- Closes the front of a lifter's right side box and the hull below it, and carries controls.
- Datum: machine centre plane (y) and ground (z).
- Inner edge meets a keel at y 195; bottom stands on the hull floor at z 110.
- Up to z 245 it covers the end of the hull side, whose outer face is at y 250. Above that the box widens to its side wall's inner face at y 375.
- A lid lies over it, underside at z 577.
- Valve bank, 7.5 kg, behind: two M8 screws from the front at y 260, z 412 and 527.
- Key switch: M20 body at y 332, z 540, nut behind.
- Outrigger lugs are welded to its front face beside the keel.
- Rain and site dust. 60 a year.

The hull is narrow and the box above it wide, so the wall is one stepped plate: 55 mm wide at the foot and 180 mm from z 245 up. Two plates would put a seam just where the outrigger lugs bring in their load.

It is laser-cut from 10 mm S355 and welded along its edges to keel, floor, hull side and side wall. The valve bank's weight is small; the lugs are why this is structural plate and not sheet.

The holes are plain: two of 9 mm for the M8 screws, which thread into the valve bank, and one of 20.5 mm for the switch. No thread has to be cut in the wall, and the cut edges need no machining before paint.

The model, in CadQuery:

```python
"""Right front wall, drawn flat: x is the machine's y, and y is its height above ground. The front face is at z = 0; the thickness runs rearward."""

import cadquery as cq

CLEAR = {3: 3.2, 5: 5.5, 6: 6.6, 8: 9, 10: 11, 12: 13.5, 16: 17, 20: 20.5}
WALL_T, LID_T = 10, 3
FLOOR_Z, FLOOR_T = 95, 15
FLOOR_TOP = FLOOR_Z + FLOOR_T
HULL_Y = 250
BODY_Y = 385
BODY_Z = 245
INSIDE_Y = BODY_Y - WALL_T
DECK_Z = 580
UNDER_DECK = DECK_Z - LID_T
KEEL_Y = 183
KEEL_T = 12
NOSE_Y = KEEL_Y + KEEL_T
WALL_UNIT_Y, WALL_UNIT_ZS, KEY_AT = 260, (412, 527), (332, 540)

result = (
    cq.Workplane("XY")
    .polyline([(NOSE_Y, FLOOR_TOP), (HULL_Y, FLOOR_TOP), (HULL_Y, BODY_Z), (INSIDE_Y, BODY_Z),
               (INSIDE_Y, UNDER_DECK), (NOSE_Y, UNDER_DECK)])
    .close()
    .pushPoints([(WALL_UNIT_Y, z) for z in WALL_UNIT_ZS])
    .circle(CLEAR[8] / 2)
    .pushPoints([KEY_AT])
    .circle(CLEAR[20] / 2)
    .extrude(WALL_T)
)
```
